- The long, hollow piece of a robot's forearm, between a turning hub and the wrist's fork; 200 a year.
- Datum: the hub's end face. The hub is 173.9 mm across, with twelve M8 threads on 156 mm, the first at 15°, and an 8 mm pin at 0°.
- A fixed housing 208 mm across ends 24 mm behind the datum, and this part turns past it. The housing's zero mark, a dimple on a pad 5 mm proud, is at 180° and needs a mate on this part.
- The fork's face is 326 mm ahead of the datum: a recess 62 mm wide and 5 deep, eight M8 threads on 78 mm, the first at 22.5°, and a 6 mm pin at 0°.
- In the fork's middle a cable gland, 42 mm across its corners, stands 26 mm proud. A cable sleeve 22 mm thick runs from it through the hub, and hangs up to 18 mm low.
- Bending at the hub is about 500 N m at rest; torque is 390 N m.
- Every kilogram here loads the shoulder, so weight matters.

Weight and the cable passage both point to a thin aluminium tube. I cast it in A356 round a core: 116 mm outside, with 6 mm walls. The plain tube sees 500 N m / 54,000 mm³ = 9 MPa, so stiffness matters more than strength. Four ribs follow the bending moment, reaching 80 mm from the axis at the hub's end and 63 mm at the fork's.

The root flares to 208 mm, flush with the fixed housing, and its rim reaches 22 mm back over the hub, which leaves a 2 mm running gap. Twelve spot-faced seats outside the flare take the hub's screws, between the ribs and open to a key.

At the fork the tube stays slim, so those eight screws go in from inside, through a lip 24 mm thick. The lip's inner face is turned 97 mm wide for a steel ring under their heads. Its 52 mm opening passes the gland.

Both ends are turned to their pilots.

CAD program (CadQuery, mm):

```python
"""Forearm tube, along x: the hub's end face, the datum, lies at x = -256, and the fork is toward -x. Angles start at +y."""

import cadquery as cq

DRAFT = 1.2  # on sand-cast walls
STOCK = 3  # on cast faces that are machined
PRINT = 35  # core print beyond the casting
LEAD = 0.5  # lead-in chamfer
POINT, JIG_POINT = 0.18, 0.3  # height of a drill's point, in diameters: 140 degrees on the machines, 118 on the drill press
FIT = 0.04
CLEAR = {8: 9}  # ISO 273, medium
PINS = {6: (6, 5), 8: (10, 6)}  # diamond pins by diameter: shank, and head; a pilot centres each joint, and one pin only clocks it
DIMPLE = (4, 2)
NOSE_R = 104
HUB_D = 174
HUB_X = -256
HUB_PCD = 156
TUBE_RIM_X, TUBE_ROOT_X, TUBE_END_X, TUBE_R, TUBE_WALL = -234, -280, -582, 58, 6
RIB_T, RIB_ROOT_R, RIB_END_R = 12, 80, 63
TUBE_LIP, TUBE_BORE, TUBE_PILOT_D, TUBE_PILOT, TUBE_PCD = 24, 52, 62, 4, 78
PRESSURE_RING = (96, 58, 4.76)  # under the heads of the fork's screws, on the turned inside of the lip


def outline(corners):
    """A closed sketch. A corner (u, v, r) is rounded by r."""
    points = [c[:2] for c in corners]
    sketch = cq.Sketch().polygon(points + points[:1])
    for u, v, r in (c for c in corners if len(c) > 2):
        sketch = sketch.reset().vertices(cq.selectors.NearestToPointSelector((u, v, 0))).fillet(r)
    return sketch.reset()


def turned(profile, facing="YZ", origin=(0, 0, 0)):
    """Revolves a half section of (radius, height) corners about the plane's normal."""
    plane = cq.Plane.named(facing, origin)
    half = cq.Plane(origin, plane.xDir, plane.yDir * -1)
    return cq.Workplane(half).placeSketch(outline(profile)).revolve(360, (0, 0, 0), (0, 1, 0))


def head_room(d):
    """The depth of the hole for a pin's head, whose floor keeps the pin in."""
    return PINS[d][1] + LEAD


def pin_hole(d, facing, origin):
    """A reamed hole, with the drill's point below it."""
    core, depth = d - 0.2, head_room(d)
    return turned([(0, 0), (d / 2, 0), (d / 2, -depth), (core / 2, -depth), (core / 2, -depth - 0.5),
                   (0, -depth - 0.5 - POINT * core)], facing, origin)


TUBE_BEVEL = RIB_END_R + 5 - TUBE_R + LEAD  # the end face's chamfer runs out through the ribs
TUBE_PILOT_R, TUBE_PILOT_X = TUBE_PILOT_D / 2 - FIT / 2, TUBE_END_X - TUBE_PILOT
TUBE_END_CUT = [(0, TUBE_END_X - 20), (RIB_END_R + 5, TUBE_END_X - 20), (RIB_END_R + 5, TUBE_END_X + TUBE_BEVEL), (TUBE_R - LEAD, TUBE_END_X),
                (TUBE_PILOT_R, TUBE_END_X), (TUBE_PILOT_R, TUBE_PILOT_X + LEAD), (TUBE_PILOT_R - LEAD, TUBE_PILOT_X),
                (TUBE_BORE / 2 + 1, TUBE_PILOT_X), (TUBE_BORE / 2, TUBE_PILOT_X + 1),
                (TUBE_BORE / 2, TUBE_END_X + TUBE_LIP + 1), (0, TUBE_END_X + TUBE_LIP + 1)]
TUBE_SCREW_X = HUB_X - 20
TUBE_MOUTH_X, TUBE_MOUTH_R = TUBE_ROOT_X - 6, CLEAR[8] / 2 + 6.5  # just cleans up on the low side of the cone
TUBE_SCREW_FACE_R = 15 / 2
TUBE_MARK = (TUBE_RIM_X - 10, -NOSE_R - 5, 0)


def rib_section(r):
    """A rib that reaches out to r, with the blends at its foot."""
    half = [(TUBE_R - 4, RIB_T), (TUBE_R - 1.7, RIB_T), (TUBE_R, RIB_T / 2 + 0.5, 3), (r - 0.3, RIB_T / 2 - 0.5, 2.5)]
    return outline([(u, -v, *corner) for u, v, *corner in half] + [(r, 0)] + half[::-1])


def tube_outer():
    end, root = TUBE_END_X - STOCK, TUBE_ROOT_X - 7
    tube = turned([(0, end - TUBE_PILOT - 2), (TUBE_PILOT_D / 2 + STOCK, end - TUBE_PILOT), (TUBE_R, end + 1), (TUBE_R, root, 6), (NOSE_R, TUBE_ROOT_X, 5),
                   (NOSE_R, TUBE_RIM_X + STOCK - 1), (HUB_D / 2 - STOCK - 2, TUBE_RIM_X + STOCK + 2), (0, TUBE_RIM_X + STOCK + 2)])
    rib_x = end + 1.5
    rib = (
        cq.Workplane("YZ", origin=(rib_x, 0, 0))
        .placeSketch(rib_section(RIB_END_R), rib_section(RIB_ROOT_R).moved(cq.Location((0, 0, TUBE_ROOT_X - rib_x))))
        .loft(ruled=True)
    )
    for angle in range(0, 360, 90):
        tube = tube.union(rib.rotate((0, 0, 0), (1, 0, 0), angle))
    pad = (
        cq.Workplane("XZ", origin=(TUBE_MARK[0], TUBE_MARK[1] + 12, 0))
        .placeSketch(cq.Sketch().rect(17, 26).vertices().fillet(3))
        .extrude(12, taper=2 * DRAFT)
    )
    return tube.union(pad)


def tube_room():
    bore, lip = TUBE_R - TUBE_WALL, TUBE_END_X + TUBE_LIP + STOCK
    return turned([(0, TUBE_END_X - PRINT), (TUBE_BORE / 2 - STOCK, TUBE_END_X - PRINT), (TUBE_BORE / 2 - STOCK, lip), (bore, lip, 3), (bore, HUB_X + STOCK),
                   (HUB_D / 2 - STOCK, HUB_X + STOCK), (HUB_D / 2 - STOCK, TUBE_RIM_X + PRINT), (0, TUBE_RIM_X + PRINT)])


# The raw casting: the pattern's body less its core
tube = tube_outer().cut(tube_room())
tube = tube.cut(turned(TUBE_END_CUT))

# Rim face, hub seat and lip face
tube = tube.cut(cq.Workplane("YZ", origin=(TUBE_RIM_X, 0, 0)).circle(NOSE_R + 2).extrude(3 * STOCK))
tube = tube.cut(turned([(0, TUBE_RIM_X), (HUB_D / 2 + LEAD, TUBE_RIM_X), (HUB_D / 2, TUBE_RIM_X - LEAD), (HUB_D / 2, HUB_X), (0, HUB_X)]))
tube = tube.cut(cq.Workplane("YZ", origin=(TUBE_END_X + TUBE_LIP, 0, 0)).circle((PRESSURE_RING[0] + 1) / 2).extrude(2 * STOCK))

# Root screw holes, with their screw faces and chamfered recesses
root_hole = turned([(0, HUB_X), (CLEAR[8] / 2, HUB_X), (CLEAR[8] / 2, TUBE_SCREW_X), (TUBE_SCREW_FACE_R, TUBE_SCREW_X),
                    (TUBE_SCREW_FACE_R, TUBE_MOUTH_X + TUBE_MOUTH_R - TUBE_SCREW_FACE_R), (TUBE_MOUTH_R, TUBE_MOUTH_X), (0, TUBE_MOUTH_X)],
                   origin=(0, HUB_PCD / 2, 0))
for k in range(12):
    tube = tube.cut(root_hole.rotate((0, 0, 0), (1, 0, 0), 15 + 30 * k))

# Fork screw holes
tube = tube.cut(
    cq.Workplane("YZ", origin=(TUBE_END_X, 0, 0))
    .polarArray(TUBE_PCD / 2, 22.5, 360, 8)
    .circle(CLEAR[8] / 2)
    .extrude(TUBE_LIP + 1)
)

# Pin holes of the hub and the fork, and the J4 zero mark
tube = tube.cut(pin_hole(8, "YZ", (HUB_X, HUB_PCD / 2, 0)))
tube = tube.cut(pin_hole(6, "ZY", (TUBE_END_X, TUBE_PCD / 2, 0)))
mark_d, mark_depth = DIMPLE
tube = tube.cut(turned([(0, 0), (mark_d / 2, 0), (mark_d / 2, -mark_depth), (0, -mark_depth - JIG_POINT * mark_d)], "XZ", TUBE_MARK))

# Chamfer the rim face where it runs out into the cast skin
tube = tube.faces(">X").edges(cq.selectors.RadiusNthSelector(-1)).chamfer(LEAD)

result = tube
```
